Please design the cover that closes a servo's gear room and mounts it in the aircraft. Datum: centre of the servo's base; seam z = 16.

- Case below: 23 x 12 mm; lips 0.6 mm high lie within crossed rectangles 17.2 x 11 and 22 x 6.2. Screws 1.0 mm at (±10.1, ±4.6), tips z = 18.45.
- Aircraft: mounting face z = 16, 2.0 mm screws at x = ±14, 37 mm of length free.
- Output, x = -5.5: gears to radius 4.98, top 25.4; 4.88 mm journal above, needing a bearing. Its lug, radius 3.35 to 4.8, top 26.3, 47° wide, points to -x. Stop it at ±90°, against 47 N.
- Gear, x = 0.5: radius 4.79 to z = 20.5, 1.87 to 25.4; 1.0 mm pin to 26.5, side load 35 N.
- Arm hub turns above z = 27.6.
- Label: 5.9 x 9.3 x 0.1 mm at x = 7.2.

Dust, damp; 200,000 yearly.

Bearing, pin support, stops and mounting tabs all have to keep their places, so they are one PA6 moulding, whose core draws downwards.

A tower 11.8 mm across covers the output, and a 6.1 mm boss beside it covers the pin. Both end at z = 27.2, which is 0.4 mm under the arm. The side walls are relieved to 0.8 mm round the gears.

A collar with a 5.0 mm bore carries the journal with 0.12 mm of play. Its lower face, 0.07 mm above the gears, takes upward thrust. Two ribs from collar to tower wall meet the lug at 90 degrees. A wider bridge ties the collar to the pin's blind socket. That socket bears on 0.8 mm² only: 35 N makes about 45 MPa, near damp nylon's yield, and needs a stall test.

The screws form threads in 0.8 mm pilot holes. The tabs are 2.1 mm thick and cored below, with 2.1 mm holes slit to the tips. The label has a 0.1 mm recess.

CAD program (build123d, mm):

```python
"""Top cover."""

import math
from build123d import *

LENGTH, WIDTH = 23.0, 12.0
WALL = 0.9
DRAFT = 0.5
PLAY = 0.12  # across a slip fit; more than the 0.1 that a moulding strays
RUN_PLAY = 0.04  # half of it goes across the pin's socket; a ground core pin, sized on the first shots, holds that to 0.01
EDGE_R = 0.25
BLEND_R = 0.25
UPPER_SEAM = 16.0
SHOULDER = 23.0
TOWER_TOP = 27.2
LIP_W, LIP_H = 0.4, 0.6  # dust lips of the case below
TAB_SPAN, TAB_T, TAB_CORNER_R = 33.0, 2.1, 0.4
MOUNT_PITCH, MOUNT_D, SLIT_W = 28.0, 2.1, 1.3
TAB_CORE_X, TAB_CORE_Y, TAB_MARK_D, TAB_MARK_DEPTH = 14.5, 3.4, 1.5, 0.05
TAB_CORE_D = 2.0  # cores under the tabs
TOWER_D, BOSS_D, TOWER_EDGE_R = 11.8, 6.1, 0.5
TOWER_WALL = 0.75
STACK_ROOM_D = 10.4
GATE_X, DIMPLE_D, DIMPLE_DEPTH, GATE_D = -1.3, 2.4, 0.25, 0.8
LABEL_X, LABEL_L, LABEL_W, LABEL_T, LABEL_MARGIN = 7.2, 5.9, 9.3, 0.1, 0.2
ROOM_L, ROOM_W = LENGTH - 2 * WALL, WIDTH - 2 * WALL
SCREW_X, SCREW_Y, COLUMN_R = 10.1, 4.6, 1.05
SCREW_PILOT_D = 0.8
HEAD_PAD_R = 1.5
STAGE_4 = (0.4, 7, 23, 25, 0.25, 1.87, 4.87)


def centres(stage):
    return stage[0] * (stage[1] + stage[2]) / 2


OUTPUT_X = -5.5
PIN_X = OUTPUT_X + centres(STAGE_4)
END_PLAY = 0.07  # between the gears and the collar's lower face
OUTPUT_Z, OUTPUT_FACE = 20.8, 4.6
OUTPUT_TOP = OUTPUT_Z + OUTPUT_FACE
LEAD_IN = 0.15
JOURNAL_BORE, COLLAR_D = 5.0, 6.3
JOURNAL_D = JOURNAL_BORE - PLAY
TRAVEL = 90
LUG_ANGLE = 47
STOP_ANGLE = 18
PIN_D = 1.0
PIN_L = 13.5
PIN_Z = 13.0
PIN_BOSS_D = 2.6
GEAR_GAP = 0.2
UP = (Align.CENTER, Align.CENTER, Align.MIN)
DOWN = (Align.CENTER, Align.CENTER, Align.MAX)
SCREW_PLACES = [(i * SCREW_X, j * SCREW_Y) for i in (-1, 1) for j in (-1, 1)]


def level(z):
    return Plane.XY.offset(z)


def polar(r, degrees):
    return r * math.cos(math.radians(degrees)), r * math.sin(math.radians(degrees))


def lean(height):
    """How far a drafted face leans over this height."""
    return height * math.tan(math.radians(DRAFT))


def drafted(outline, z0, z1):
    """An outline drawn from z0 to z1, narrowing by the draft, with its edges rounded at z1."""
    with BuildPart() as body:
        for z, inset in ((z0, 0), (z1, lean(abs(z1 - z0)))):
            with BuildSketch(level(z)):
                add(outline)
                if inset:
                    offset(amount=-inset, kind=Kind.INTERSECTION)
        loft(ruled=True)
        fillet(body.edges().group_by(Axis.Z)[-1 if z1 > z0 else 0], EDGE_R)
    return body.part


def sector(r0, r1, start, end):
    with BuildSketch() as outline:
        with BuildLine():
            for r in (r0, r1):
                ThreePointArc(polar(r, start), polar(r, (start + end) / 2), polar(r, end))
            for angle in (start, end):
                Line(polar(r0, angle), polar(r1, angle))
        make_face()
    return outline.sketch


def room_outline(inset=0.0, column_r=COLUMN_R):
    """The room inside the case walls, less a screw column in each corner."""
    with BuildSketch() as outline:
        Rectangle(ROOM_L - 2 * inset, ROOM_W - 2 * inset)
        with Locations([(x + math.copysign(WALL, x), y + math.copysign(WALL, y)) for x, y in SCREW_PLACES]):
            side = 2 * (column_r + WALL + inset)
            RectangleRounded(side, side, column_r + inset, mode=Mode.SUBTRACT)
    return outline.sketch


def mouth(x, y, z, d, way, size=LEAD_IN):
    """The cone that chamfers a hole of diameter d, which runs from z upward (way 1) or downward (-1)."""
    return Solid.make_cone(d / 2 + size, d / 2 - size / 2, 1.5 * size, Plane((x, y, z), z_dir=(0, 0, way)))


def upper_lips(play=0.0):
    """The four straight lips of the upper seam, on the inner edge of the walls between the screw columns."""
    with BuildSketch() as outline:
        Rectangle(2 * (SCREW_X - HEAD_PAD_R) + play, ROOM_W + 2 * LIP_W + play)
        Rectangle(ROOM_L + 2 * LIP_W + play, 2 * (SCREW_Y - HEAD_PAD_R) + play)
    return outline.sketch


ceiling, roof = SHOULDER - WALL, TOWER_TOP - TOWER_WALL
with BuildPart() as hood:
    with BuildSketch(level(UPPER_SEAM)):
        RectangleRounded(LENGTH, WIDTH, TAB_CORNER_R)
    extrude(amount=SHOULDER - UPPER_SEAM, taper=DRAFT)
    fillet(hood.edges().group_by(Axis.Z)[-1], EDGE_R)
with BuildPart() as tabs:
    with BuildSketch(level(UPPER_SEAM)):
        RectangleRounded(TAB_SPAN, WIDTH, TAB_CORNER_R)
    extrude(amount=TAB_T, taper=DRAFT)
    fillet(tabs.edges().group_by(Axis.Z)[-1], EDGE_R)
# Blends at the foot of tower and boss, which end at the shoulder's rounded edge
with BuildPart() as blends:
    for x, d in ((OUTPUT_X, TOWER_D), (PIN_X, BOSS_D)):
        with BuildSketch(Plane.XZ), Locations((x + d / 2 - lean(WALL) + BLEND_R, SHOULDER + BLEND_R)):
            Rectangle(2 * BLEND_R, 2 * BLEND_R, align=(Align.MAX, Align.MAX))
            Circle(BLEND_R + lean(2 * BLEND_R), mode=Mode.SUBTRACT)
        revolve(axis=Axis((x, 0, 0), (0, 0, 1)))
    Box(LENGTH - 3 * EDGE_R, WIDTH - 3 * EDGE_R, TOWER_TOP, align=UP, mode=Mode.INTERSECT)
with BuildPart() as cover:
    add([hood.part, tabs.part])
    # Blends at the roots of the tabs
    root_x, root_z = LENGTH / 2 - lean(TAB_T), UPPER_SEAM + TAB_T
    with BuildSketch(Plane.XZ):
        with Locations((root_x + BLEND_R, root_z + BLEND_R)):
            Rectangle(2 * BLEND_R, 2 * BLEND_R, align=(Align.MAX, Align.MAX))
            Circle(BLEND_R + lean(2 * BLEND_R), mode=Mode.SUBTRACT)
        mirror(about=Plane.YZ)
    extrude(amount=WIDTH / 2 - TAB_CORNER_R - EDGE_R / 2, both=True)
    # Tower over the output gear, and boss over the third gear's pinion
    for x, d in ((OUTPUT_X, TOWER_D), (PIN_X, BOSS_D)):
        with BuildPart():
            with BuildSketch(level(ceiling)), Locations((x, 0)):
                Circle(d / 2)
            drum = extrude(amount=TOWER_TOP - ceiling, taper=DRAFT)
            fillet(drum.edges().group_by(Axis.Z)[-1], TOWER_EDGE_R)
    add(blends.part)
    # Gear room, with its walls relieved round both stacks
    add(drafted(room_outline(), UPPER_SEAM, ceiling), mode=Mode.SUBTRACT)
    for x, d, z0, z1 in ((OUTPUT_X, STACK_ROOM_D, UPPER_SEAM, roof), (PIN_X, STACK_ROOM_D, UPPER_SEAM, ceiling), (PIN_X, BOSS_D - 2 * TOWER_WALL, ceiling, roof)):
        with BuildSketch(level(z0)), Locations((x, 0)):
            Circle(d / 2)
        extrude(amount=z1 - z0, taper=DRAFT, mode=Mode.SUBTRACT)
    # Rebates for the middle case's lips
    with BuildSketch(level(UPPER_SEAM)):
        add(upper_lips(PLAY))
    extrude(amount=LIP_H + PLAY, mode=Mode.SUBTRACT)
    # Bearing collar, a rib at each end of the lug's track, and a bridge to the pin's socket
    collar_z = OUTPUT_TOP + END_PLAY
    track_end = 180 - TRAVEL - LUG_ANGLE / 2
    with BuildSketch(level(collar_z)):
        with Locations((OUTPUT_X, 0)):
            Circle(COLLAR_D / 2)
            for start, end in ((track_end - STOP_ANGLE, track_end), (-track_end, STOP_ANGLE - track_end), (-1.5 * STOP_ANGLE, 1.5 * STOP_ANGLE)):
                add(sector(JOURNAL_D / 2, (TOWER_D - TOWER_WALL) / 2, start, end))
        with Locations((PIN_X, 0)):
            Circle(PIN_BOSS_D / 2)
    extrude(amount=roof - collar_z)
    with Locations((PIN_X, 0, collar_z)):
        Cylinder((PIN_D + RUN_PLAY / 2) / 2, PIN_Z + PIN_L + GEAR_GAP / 2 - collar_z, align=UP, mode=Mode.SUBTRACT)
    with Locations((OUTPUT_X, 0, collar_z)):
        Cylinder(JOURNAL_BORE / 2, TOWER_TOP - collar_z, align=UP, mode=Mode.SUBTRACT)
    add(mouth(OUTPUT_X, 0, collar_z, JOURNAL_BORE, 1, 0.25), mode=Mode.SUBTRACT)
    add(mouth(PIN_X, 0, collar_z, PIN_D + RUN_PLAY / 2, 1), mode=Mode.SUBTRACT)
    # Pilot holes of the case screws, cored up to the ceiling
    with BuildSketch(level(UPPER_SEAM)), Locations(SCREW_PLACES):
        Circle(SCREW_PILOT_D / 2)
    extrude(amount=ceiling - UPPER_SEAM, mode=Mode.SUBTRACT)
    add([mouth(x, y, UPPER_SEAM, SCREW_PILOT_D, 1) for x, y in SCREW_PLACES], mode=Mode.SUBTRACT)
    # Mounting holes, slit to the tips of the tabs
    with BuildSketch(level(UPPER_SEAM)):
        with GridLocations(MOUNT_PITCH, 0, 2, 1):
            Circle(MOUNT_D / 2)
        with GridLocations(TAB_SPAN, 0, 2, 1):
            Rectangle(TAB_SPAN - MOUNT_PITCH, SLIT_W)
    extrude(amount=TAB_T, mode=Mode.SUBTRACT)
    # Cores under the tabs, and the round marks over them
    with BuildSketch(level(UPPER_SEAM)), GridLocations(2 * TAB_CORE_X, 2 * TAB_CORE_Y, 2, 2):
        Circle(TAB_CORE_D / 2)
    extrude(amount=TAB_T - WALL - TAB_MARK_DEPTH, taper=DRAFT, mode=Mode.SUBTRACT)
    with BuildSketch(level(UPPER_SEAM + TAB_T)), GridLocations(2 * TAB_CORE_X, 2 * TAB_CORE_Y, 2, 2):
        Circle(TAB_MARK_D / 2)
    extrude(amount=-TAB_MARK_DEPTH, mode=Mode.SUBTRACT)
    # Label recess
    with BuildSketch(level(SHOULDER)), Locations((LABEL_X, 0)):
        RectangleRounded(LABEL_L + 2 * LABEL_MARGIN, LABEL_W + 2 * LABEL_MARGIN, 2 * LABEL_MARGIN)
    extrude(amount=-LABEL_T, mode=Mode.SUBTRACT)
    # Dimple round the gate's pip
    with Locations((GATE_X, 0, TOWER_TOP)):
        Cone(DIMPLE_D / 2 - 2 * DIMPLE_DEPTH, DIMPLE_D / 2, DIMPLE_DEPTH, align=DOWN, mode=Mode.SUBTRACT)
        Cone(GATE_D / 2 + DIMPLE_DEPTH / 2, GATE_D / 2, DIMPLE_DEPTH, align=DOWN)

result = cover.part
```
